- Job: stiffen the inside of a drone's side arm where bolts cross it, and share the bending of a hard landing.
- The arm is a 12 x 12 x 1 mm tube, 6061-T6. Its raw bore is 10 ± 0.2 mm, with slightly round corners.
- Radii count from the hub's axis. Vertical M3 bolts cross the arm at 62, 109, 137, 222.5 and 254 mm; the last two hold a landing leg.
- A bush in the tube's root pushes on the inner end at 52 mm. The motor's leads leave the tube from 379 mm on.
- Three 2.4 mm motor leads already lie in the tube when this part slides in, and must pass every bolt unharmed.
- Worst load: 39 N m at the 109 mm bolt, bending the arm upward.
- 80 a year.

The tube alone can't take the landing. With its bolt holes it keeps 700 mm⁴, so 39 N m would give about 330 MPa, against a yield of 240. A core of 6061-T6 adds 320 mm⁴ at the hole and brings the stress down to about 230. That is still close.

I mill it from bar as an I-beam, 9.7 mm square, which slides into the tightest bore of 9.8. Its long corners are chamfered 0.3 mm to clear the bore's round ones. The 1.1 mm flanges lie top and bottom, where they resist bending best, and the open sides are channels for the leads.

At the bolts the web is 4.8 mm wide, so it takes their squeeze and still leaves 2.6 mm beside it for a 2.4 mm lead. Between bolts it thins to 1.6 mm to save weight. The core runs from 52 to 260 mm, 6 mm past the last leg screw, so that no bolt squeezes an empty tube.

The part in FreeCAD (millimetres):

```python
"""Side core. It runs on past the leg, and carries the landing with the tube."""

import FreeCAD as App
import Part
from FreeCAD import Vector

CLOSE = 3.2
LEAD_IN = 0.4
ARM_FROM, ARM_TO = 48, 462  # radii of its ends
INNER_BOLT, ROOT_BOLT, BLOCK_BOLT = 62, 109, 137  # radii
ARM_BOLTS = (INNER_BOLT, ROOT_BOLT, BLOCK_BOLT)
CORE, CORE_FLANGE, CORE_BOSS, CORE_WEB = 9.7, 1.1, 4.8, 1.6  # the I-beam that slides into each arm's raw bore; its web at and between the bolts
CORE_LAND, CORE_OVER = 3.2, 6  # from a bolt to the thin web, and from the last bolt to the core's end
CORE_CORNER = 0.3  # its four long corners are chamfered, and clear the round corners of the tube's bore
BUSH_DEPTH = 4
CORE_FROM = ARM_FROM + BUSH_DEPTH  # the bush pushes the core home
STAY_TIP = 254
HIP_SCREWS = (222.5, STAY_TIP)


def core_pockets(bolts):
    """From where to where a core's web is thin; the first stretch runs out at the root."""
    return [(a + CORE_LAND, b - CORE_LAND) for a, b in zip((CORE_FROM - CORE, *bolts), bolts)]


def pocket(a, b, width):
    """A round-ended pocket from a to b, on the +y side of the web."""
    r = width / 2
    y = CORE_WEB / 2
    p1, p2 = Vector(a + r, y, -r), Vector(b - r, y, -r)
    p3, p4 = Vector(b - r, y, r), Vector(a + r, y, r)
    outline = Part.Wire([
        Part.LineSegment(p1, p2).toShape(),
        Part.Arc(p2, Vector(b, y, 0), p3).toShape(),
        Part.LineSegment(p3, p4).toShape(),
        Part.Arc(p4, Vector(a, y, 0), p1).toShape(),
    ])
    return Part.Face(outline).extrude(Vector(0, CORE, 0))


bolts = ARM_BOLTS + HIP_SCREWS

channel = CORE - 2 * CORE_FLANGE
core_to = bolts[-1] + CORE_OVER
core = Part.makeBox(core_to - CORE_FROM, CORE, CORE, Vector(CORE_FROM, -CORE / 2, -CORE / 2))
core = core.makeChamfer(LEAD_IN, [e for e in core.Edges if all(abs(v.X - core_to) < 1e-4 for v in e.Vertexes)])
core = core.makeChamfer(CORE_CORNER, [e for e in core.Edges if e.BoundBox.XLength > CORE])

cuts = [Part.makeBox(ARM_TO, CORE, channel, Vector(CORE_FROM, CORE_BOSS / 2, -channel / 2))]
cuts += [pocket(a, b, channel) for a, b in core_pockets(bolts)]
for tool in cuts:
    core = core.cut(tool)
    core = core.cut(tool.mirror(Vector(0, 0, 0), Vector(0, 1, 0)))
for x in bolts:
    core = core.cut(Part.makeCylinder(CLOSE / 2, 2 * CORE, Vector(x, 0, -CORE)))

result = core.removeSplitter()
Part.show(result)
```
